- 300 a year, for the underside of a delivery robot.
- Job: close an opening in the floor of a sealed electronics bay and carry the power board, so that board and fuses come out downward for service. It also lets condensed water out.
- Datum: the opening's centre; the opening is 148 × 118 mm.
- Floor: M5 nuts at x 0 and ±82.5, y ±67.5, and at x ±82.5, y 0. A foam seal and 10 mm spacer washers keep a 2 mm gap. The screws go in with sealant, as their threads lead into the bay.
- Board: 140 × 110 mm, on four pressed-in M3 standoffs, blind so that no water comes up their threads, 4.2 mm in diameter, at 130 × 100 mm.
- Drain: a bought rubber umbrella valve, 20 mm across with a 4 mm stem, within 35 mm of the centre.
- Room below the floor: 10 mm.
- Puddles, salt and hose water from below.

A flat plate is enough: the board loads it lightly, and a flat face suits the seal. I cut it from 3 mm 5052, which holds the pressed-in standoffs and stays stiff between screws 82.5 mm apart.

It laps the opening by 17 mm all round, making 182 × 152 mm. The screws then run along the middle of the seal's band. The board passes the opening with 4 mm to spare on each side, so it can stay on its standoffs when the plate comes down.

The plate hangs 2 mm below the floor, so water gathers on it. Four 3 mm holes on a 6.5 mm radius let it out at y −28. The valve's rubber umbrella covers them from below and shuts against spray. Plate and gap take 5 mm of the 10 mm, which leaves room for low screw heads. Tumbling rounds the edges before powder coating.

CAD program (CadQuery, mm):

```python
"""Power tray."""

import math
import cadquery as cq

SIDES = (-1, 1)
SHEET = 3
BELLY_LAP = 17
DRAIN_AT = (0, -28)
DRAIN_STEM = 4
DRAIN_HOLES = (6.5, 3)
POWER_SIZE = (140, 110)
POWER_HOLES = (130, 100)
TRAY_SIZE = (POWER_SIZE[0] + 8, POWER_SIZE[1] + 8)
CLEAR = {3: 3.4, 4: 4.5, 5: 5.5, 6: 6.6, 8: 9}
STANDOFF_D = 4.2


def plate_holes(size):
    """Screws round an opening, 115 apart at most."""
    length, width = size[0] + BELLY_LAP, size[1] + BELLY_LAP
    spans = math.ceil(length / 115)
    return [(length * (k / spans - 0.5), side * width / 2) for k in range(spans + 1) for side in SIDES] + [(side * length / 2, 0) for side in SIDES]


def make_power_tray():
    """It comes out downward with the power board and its fuses, and drains the bay through an umbrella valve."""
    return (
        cq.Workplane("XY")
        .box(TRAY_SIZE[0] + 2 * BELLY_LAP, TRAY_SIZE[1] + 2 * BELLY_LAP, SHEET, centered=(True, True, False))
        .edges("|Z")
        .fillet(max(4, BELLY_LAP / 2))
        .faces(">Z")
        .workplane(origin=(0, 0, SHEET))
        .pushPoints(plate_holes(TRAY_SIZE))
        .hole(CLEAR[5])
        .rarray(*POWER_HOLES, 2, 2)
        .hole(STANDOFF_D)
        .pushPoints([DRAIN_AT])
        .hole(DRAIN_STEM)
        .center(*DRAIN_AT)
        .polarArray(DRAIN_HOLES[0], 0, 360, 4)
        .hole(DRAIN_HOLES[1])
    )


result = make_power_tray()
```
